Design the piece that closes the top of a gas spring and guides its 20 mm rod. Depths are from its top, flush with the tube.
- Tube: 36 mm H8 bore, finished to 28 deep.
- Lock ring: 2.2 mm round wire on a 36 mm circle at 4.4 deep. It holds the guide down and must not be able to close inward.
- Above the ring: a soft dirt ring, 31.9 mm bore, with an inner bead 0.4 mm high at 1.8 deep.
- Rod head: 27 mm across, lands at 23 deep.
- Bought parts to house: wiper 20 x 26 x 4; two bushings 23.1 mm outside, 20.06 mm bore, 3.9 long; U-ring 20 x 28 x 5.7; O-ring 31.5 x 2.5 with a 1.4 mm backup ring.
- Loads: 385 bar from below, 27 kN on the ring; 236 N sideways on the rod, 65.5 mm above the top.
- Quantity: 8,000 a year.

The side load wants the bushings far apart, so one sits above the U-ring and one below, with their middles 13 mm apart. With 0.06 mm of play the rod tilts only 0.2°. The guide is turned from 42CrMo4 and blackened. Both bushing grooves are cut in one chucking with the outside, to keep them in line.

The outside is 35.96 mm. A rounded shoulder bears on the lock ring. Above it, a 33.4 mm step fills the ring's 33.8 mm inside, so the ring cannot close out of its groove. The neck then drops to 32 mm, with a shallow groove for the dirt ring's bead.

The O-ring groove is 32 mm across its root, which squeezes the 2.5 mm cord by 20%. Its 4.5 mm width also takes the backup ring on the air side. A 28 mm skirt surrounds the upper part of the landed rod head and lets that groove overlap it in height, which keeps the guide to 27 mm.

CAD program (OpenSCAD, mm):

```openscad
// Guide.

$fn = 192;

EDGE = 0.3;
BORE_D = 36;
WIRE_D = 2.2;
RING_DEPTH = 4.4;
RING_SEAT_R = WIRE_D / 2 + 0.02;
RING_RAMP = 30;
NECK_D = 32;
WIPER_MOUTH_D = 22.4;
GUIDE_D = BORE_D - 0.04;
GUIDE_H = 27;
STEP_D = BORE_D - WIRE_D - 0.4;  // the step locks the ring in its groove
WIPER_D = 26;
WIPER_TOP = 1.2;
WIPER_H = 4;
ROD_HOLE_D = 20.5;
BUSH_D = 23.1;
BUSH_GROOVE_W = 4;
BUSH_TOPS = [5, 18];  // ISO 10766 grooves, one on each side of the seal
SEAL_D = 28;
SEAL_TOP = 10.5;
SEAL_GROOVE_W = 6.3;  // ISO 5597 groove
// diameter, top, width
GROOVES = [
    [WIPER_D, WIPER_TOP, WIPER_H - WIPER_TOP],
    [BUSH_D, BUSH_TOPS[0], BUSH_GROOVE_W],
    [SEAL_D, SEAL_TOP, SEAL_GROOVE_W],
    [BUSH_D, BUSH_TOPS[1], BUSH_GROOVE_W]
];
STOP_DEPTH = 23;  // the rod's collar lands here
STOP_CHAMFER = 0.8;
SKIRT_D = 28;
GLAND_D = 32;
GLAND_TOP = 21;
GLAND_W = 4.5;
GLAND_LIP_D = 35.6;
DIRT_TOP = 0.35;
DIRT_FOOT = RING_DEPTH - WIRE_D / 2;  // it rests on the lock ring
BEAD_DEPTH = (DIRT_FOOT + DIRT_TOP) / 2;
BEAD_H = 0.4;  // snaps into the guide's neck
BEAD_CREST = 0.6;

// Flanks and crest of the dirt ring's bead on a neck of radius r, from below.
function bead(r) = [
    [r, -BEAD_CREST / 2 - BEAD_H],
    [r - BEAD_H, -BEAD_CREST / 2],
    [r - BEAD_H, BEAD_CREST / 2],
    [r, BEAD_CREST / 2 + BEAD_H]
];

// Top and foot of the cone that leads the guide's shoulder into the lock ring.
lead_foot = [BORE_D / 2 - RING_SEAT_R * cos(RING_RAMP),
             -RING_DEPTH - RING_SEAT_R * sin(RING_RAMP)];
lead_top = [STEP_D / 2, lead_foot[1] + (lead_foot[0] - STEP_D / 2) / tan(RING_RAMP)];

neck = NECK_D / 2;
step = STEP_D / 2;
body = GUIDE_D / 2;
lip = GLAND_LIP_D / 2;
gland_foot = GLAND_TOP + GLAND_W;
// diameter, top, foot
bores = [
    [WIPER_MOUTH_D, 0, WIPER_H],
    [ROD_HOLE_D, WIPER_H, STOP_DEPTH],
    [SKIRT_D, STOP_DEPTH, GUIDE_H]
];

// Cuts a chamfer of the given leg on a square corner of the profile.
module corner_cut(corner, leg) {
    translate(corner) circle(r = leg, $fn = 4);
}

module wall() {
    difference() {
        polygon([
            for (b = bores, z = [b[1], b[2]]) [b[0] / 2, -z],
            [lip, -GUIDE_H],
            [lip, -gland_foot],
            [GLAND_D / 2, -gland_foot],
            [GLAND_D / 2, -GLAND_TOP],
            [body, -GLAND_TOP],
            [body, lead_foot[1]],
            lead_foot,
            lead_top,
            [step, -DIRT_FOOT],
            [neck, -DIRT_FOOT],
            for (p = bead(neck)) [p[0], p[1] - BEAD_DEPTH],
            [neck, 0]
        ]);

        // the shoulder that bears on the lock ring
        translate([BORE_D / 2, -RING_DEPTH]) circle(r = RING_SEAT_R);

        for (g = GROOVES)
            translate([0, -g[1] - g[2]]) square([g[0] / 2, g[2]]);

        for (p = [[neck, 0], [step, -DIRT_FOOT], [lip, -GUIDE_H], [SKIRT_D / 2, -GUIDE_H]])
            corner_cut(p, EDGE);
        corner_cut([ROD_HOLE_D / 2, -STOP_DEPTH], STOP_CHAMFER);
    }
}

rotate_extrude() wall();
```
